- Weather cover over a survey boat's electronics, with the hatch seat on top. Three a year.
- Datum: x from the centreline, y aft from mid-length, z from the deck's top.
- Deck opening: x = ±431, y = 425 aft, with a V front at 20° whose point is near y = -329. A ledge lies 6 mm down.
- The hatch is centred on y = 110. Its gasket is 586 × 336 mm, 10 mm wide, and presses with 200 N. Clear opening needed: 520 × 300 mm.
- Hatch latches: M5 at x = ±329, y = 10 and 210. Guide pins: 12 mm at x = ±274, y = 110.
- Beams support the roof at y = -74 and 294.
- Camera: M12 post at y = -212.
- Aft wall, z = 72: 22 mm switches at x = ±60, vent M16 at -125, sockets of 29, 11 and 6.35 mm at 125, 190 and -190.
- Sun, rain, 30 K of heating. Headroom inside: 130 mm.

Sun and rain point to ASA, which keeps its colour and toughness outdoors. At three a year, vacuum forming over one male tool suits it; the flange, hatch opening and slot are then routed.

The walls are 3 mm and lean 12° at the sides, 15° aft and 23° in front, so the shell lifts off its tool. Corners of 16 mm and roof edges of 8 mm keep the sheet from thinning sharply. At 139 mm high it leaves 136 mm inside.

An 18 mm flange goes into the deck opening with a 5 mm seam round it. The 3 mm left below is for an elastic bed, because the shell grows about 1.1 mm a side in 30 K.

A rim 10 mm high lifts the gasket above water lying on the roof. The opening in it is 524 × 306 mm. The port guide hole is round, 12.4 mm; the starboard one is a 16 mm slot, so growth doesn't jam the pins. The stop button's hole has a key notch.

The model, in build123d:

```python
"""Cabin.

x points to port, y aft and z up. The deck's top, the brief's z = 0, lies at z = 380 here.
"""

import functools
import math
from build123d import *

def sin(angle):
    return math.sin(math.radians(angle))


def cos(angle):
    return math.cos(math.radians(angle))


def tan(angle):
    return math.tan(math.radians(angle))


UP, DOWN = (Align.CENTER, Align.CENTER, Align.MIN), (Align.CENTER, Align.CENTER, Align.MAX)
SIDES = (1, -1)  # port, starboard
CLEAR = {3: 3.4, 4: 4.5, 5: 5.5, 6: 6.6}  # clearance holes, ISO 273
KEEL, DRAFT = 145, 90
WATER = KEEL + DRAFT
DECK = WATER + 145
PANEL = 6
HOUSING_PLAY = 0.2
CABIN_W, CABIN_H, CABIN_NOSE_Y, CABIN_AFT_Y, CABIN_VEE = 816, 139, -305, 402, 20
SIDE_LEAN, FRONT_LEAN, AFT_LEAN = 12, 23, 15
CABIN_CORNER_R, CABIN_EDGE_R, CABIN_ROOT_R = 16, 8, 5
CABIN_WALL, CABIN_FLANGE = 3, 18  # the flange lies flush with the deck
RIM_W, RIM_L, RIM_H, RIM_R, RIM_DRAFT, RIM_EDGE_R = 602, 351, 10, 18, 8, 5
OPENING_W, OPENING_L, OPENING_R = 524, 306, 20
PANEL_Z = DECK + 72  # height of the switches in the aft wall
STOP_X = -60
SWITCH_X = 60
VENT_X = -125
SWITCH_HOLE = 22.3
VENT_HOLE = 16.2
SMA_D, SMA_PITCH, SMA_L = 6.35, 25.4 / 36, 7  # 1/4-36 UNS
WALL_SOCKETS = {"charge": (125, 29.5, 29, 1.5, 36, 3, 14, 20),
                "gnss": (190, 11.5, 11.11, 25.4 / 28, 17, 2.5, 11, 14),  # TNC, 7/16-28 UNEF
                "aerial": (-190, 6.5, SMA_D, SMA_PITCH, 11, 2, SMA_L, 11)}
STOP_NOTCH, STOP_NOTCH_OVER = 3.2, 24.1  # key notch of a 22 mm unit, IEC 60947-5-1
NOTCH_X = STOP_NOTCH_OVER - (SWITCH_HOLE + STOP_NOTCH) / 2
ROOF = DECK + CABIN_H
HATCH_Y = 110
LID_WALL = 2.6
LID_BED = 2
CORE_T = 9
SEAL_T = 12
SEAL_SQUEEZE = 4.8
LOCATOR_X = 274
LOCATOR_HOLE = 12.4
LOCATOR_SLOT = 16
LATCH_X = 329
LATCH_PITCH = 200
CORE_Z = ROOF + RIM_H + SEAL_T - SEAL_SQUEEZE
LID_TOP = CORE_Z + CORE_T + LID_BED + LID_WALL
LATCH_SPOTS = [(s * LATCH_X, HATCH_Y + k * LATCH_PITCH / 2) for s in SIDES for k in (-1, 1)]
CAMERA_Y = -212
POST_THREAD = 12


def facing(point, way, across=None):
    """A place whose z axis points that way."""
    return Plane(point, x_dir=across, z_dir=way).location


def cabin_plan(margin):
    """The foot of the cabin on the deck, grown by a margin."""
    half, nose = CABIN_W / 2 + margin, CABIN_NOSE_Y - margin / cos(CABIN_VEE)
    corner = nose + half * tan(CABIN_VEE)
    with BuildSketch() as plan:
        Polygon((0, nose), (half, corner), (half, CABIN_AFT_Y + margin), (-half, CABIN_AFT_Y + margin), (-half, corner), align=None)
        fillet(plan.vertices(), CABIN_CORNER_R + margin)
    return plan.sketch


AFT_WALL_NORMAL = Vector(0, cos(AFT_LEAN), sin(AFT_LEAN))
CABIN_WALLS = [Plane((0, CABIN_AFT_Y, DECK), z_dir=AFT_WALL_NORMAL),
               *[Plane((s * CABIN_W / 2, 0, DECK), z_dir=(s * cos(SIDE_LEAN), 0, sin(SIDE_LEAN))) for s in SIDES],
               *[Plane((0, CABIN_NOSE_Y, DECK), z_dir=(s * sin(CABIN_VEE) * cos(FRONT_LEAN), -cos(CABIN_VEE) * cos(FRONT_LEAN), sin(FRONT_LEAN))) for s in SIDES]]


def on_aft_wall(x):
    return facing((x, CABIN_AFT_Y - (PANEL_Z - DECK) * tan(AFT_LEAN), PANEL_Z), AFT_WALL_NORMAL, (-1, 0, 0))


AFT_WALL_HOLES = [(STOP_X + NOTCH_X, STOP_NOTCH), (STOP_X, SWITCH_HOLE), (SWITCH_X, SWITCH_HOLE), (VENT_X, VENT_HOLE), *(sizes[:2] for sizes in WALL_SOCKETS.values())]
ROOF_HOLES = [(x, y, ROOF, CLEAR[5]) for x, y in LATCH_SPOTS] + [(0, CAMERA_Y, ROOF, POST_THREAD + HOUSING_PLAY), (LOCATOR_X, HATCH_Y, ROOF + RIM_H, LOCATOR_HOLE)]


def level(part, z):
    """The edges of a part that lie at height z."""
    return part.edges().filter_by(lambda e: abs(e.bounding_box().min.Z - z) < 0.01 and abs(e.bounding_box().max.Z - z) < 0.01)


@functools.cache
def cabin_form(skin, margin):
    """All that lies under the cabin's outside (skin 0) or inside, on a base plate with that margin."""
    foot, top = DECK - skin, ROOF - skin
    with BuildPart() as form:
        with Locations((0, 0, foot)):
            Box(2 * CABIN_W, 2 * CABIN_W, CABIN_H, align=UP)
        for wall in CABIN_WALLS:
            split(bisect_by=wall.offset(-skin), keep=Keep.BOTTOM)
        fillet(form.edges().filter_by(lambda e: e.bounding_box().size.Z > 1), CABIN_CORNER_R - skin)
        fillet(level(form, top), CABIN_EDGE_R - skin)
        with Locations((0, (CABIN_NOSE_Y + CABIN_AFT_Y) / 2, foot)):
            Box(CABIN_W + 2 * margin, CABIN_AFT_Y - CABIN_NOSE_Y + 2 * margin, 2 * PANEL, align=DOWN)
        fillet(form.faces().filter_by(Plane.XY).sort_by(Axis.Z)[1].inner_wires()[0].edges(), CABIN_ROOT_R + skin)
        with BuildSketch(Plane.XY.offset(top)):  # the rim of the hatch
            with Locations((0, HATCH_Y)):
                inset = skin * (1 / cos(RIM_DRAFT) - tan(RIM_DRAFT))
                RectangleRounded(RIM_W - 2 * inset, RIM_L - 2 * inset, RIM_R - inset)
        extrude(amount=RIM_H, taper=RIM_DRAFT)
        fillet(level(form, top + RIM_H), RIM_EDGE_R - skin)
        fillet(form.faces().filter_by(Plane.XY).sort_by(Axis.Z)[-2].inner_wires()[0].edges(), CABIN_WALL + skin)
    return form.part


def hatch_opening():
    with BuildSketch() as opening:
        with Locations((0, HATCH_Y)):
            RectangleRounded(OPENING_W, OPENING_L, OPENING_R)
    return opening.sketch


def locator_slot():
    with BuildSketch() as slot:
        with Locations((-LOCATOR_X, HATCH_Y)):
            SlotOverall(LOCATOR_SLOT, LOCATOR_HOLE)
    return slot.sketch


with BuildPart() as cabin:
    add(cabin_form(0, 2 * CABIN_FLANGE))
    add(cabin_form(CABIN_WALL, 3 * CABIN_FLANGE), mode=Mode.SUBTRACT)
    extrude(cabin_plan(CABIN_FLANGE), LID_TOP, dir=(0, 0, 1), mode=Mode.INTERSECT)
    extrude(hatch_opening(), LID_TOP, dir=(0, 0, 1), mode=Mode.SUBTRACT)
    extrude(locator_slot(), LID_TOP, dir=(0, 0, 1), mode=Mode.SUBTRACT)
    for x, y, z, d in ROOF_HOLES:
        with Locations((x, y, z)):
            Hole(d / 2, 2 * CABIN_WALL)
    for x, d in AFT_WALL_HOLES:
        with Locations(on_aft_wall(x)):
            Hole(d / 2, 2 * CABIN_WALL)

result = cabin.part
```
